The thickness setting of a bread slicer reaches its crank shaft through a push rod, and this arm turns the rod's motion into rotation.

With the shaft's axis as datum, the arm sits on a knurled seat 6.02 mm in diameter and 3 mm long, between a 7 mm shoulder and a crank web. It must not slip there. At 38 mm from the axis it takes the rod's swivel, a 5.96 mm ball with its centre at mid-thickness. The swivel has a shoulder 1.85 mm above the ball's centre and a clip 1.85 mm below it, and the arm must fit between them and let the swivel tilt a few degrees.

The rod's force is 16 N. Play at the ball goes straight into the slice thickness. The arm swings 40° in all, in open kitchen air. One per slicer, 1,000 a year.

The 3 mm seat and the 3.7 mm between the swivel's shoulder and clip both suit 3 mm plate, which leaves 0.7 mm for the swivel to tilt. I use S235, laser cut, reamed in a jig and blackened.

The shaft's hole is 6.00 mm, so the knurled seat presses in by 0.02 mm. The ball's hole is 6.00 mm as well, a plain bore with 0.04 mm of play. A ball in a straight bore can tilt without binding, so no spherical seat is needed.

Both ends have a radius of 5.5 mm, joined by straight sides, which leaves 2.5 mm of steel round each hole. The rod's moment at the shaft is 16 × 38 = 608 N·mm. Across the section through the shaft's hole that is 608 / 51 = 12 MPa, so the arm needs no more width.

The part in OpenSCAD (millimetres):

```openscad
// Input arm.

$fn = 96;

INPUT_SEAT = 6;
// between the holes' centres, thickness, end radius
INPUT_L = 38;
INPUT_T = 3;
INPUT_R = 5.5;
BALL_BORE = 6;

eps = 0.01;

module arm() {
    difference() {
        linear_extrude(INPUT_T)
            hull() {
                circle(r = INPUT_R);
                translate([INPUT_L, 0]) circle(r = INPUT_R);
            }
        translate([0, 0, -eps])
            cylinder(d = INPUT_SEAT, h = INPUT_T + 2 * eps);
        translate([INPUT_L, 0, -eps])
            cylinder(d = BALL_BORE, h = INPUT_T + 2 * eps);
    }
}

arm();
```
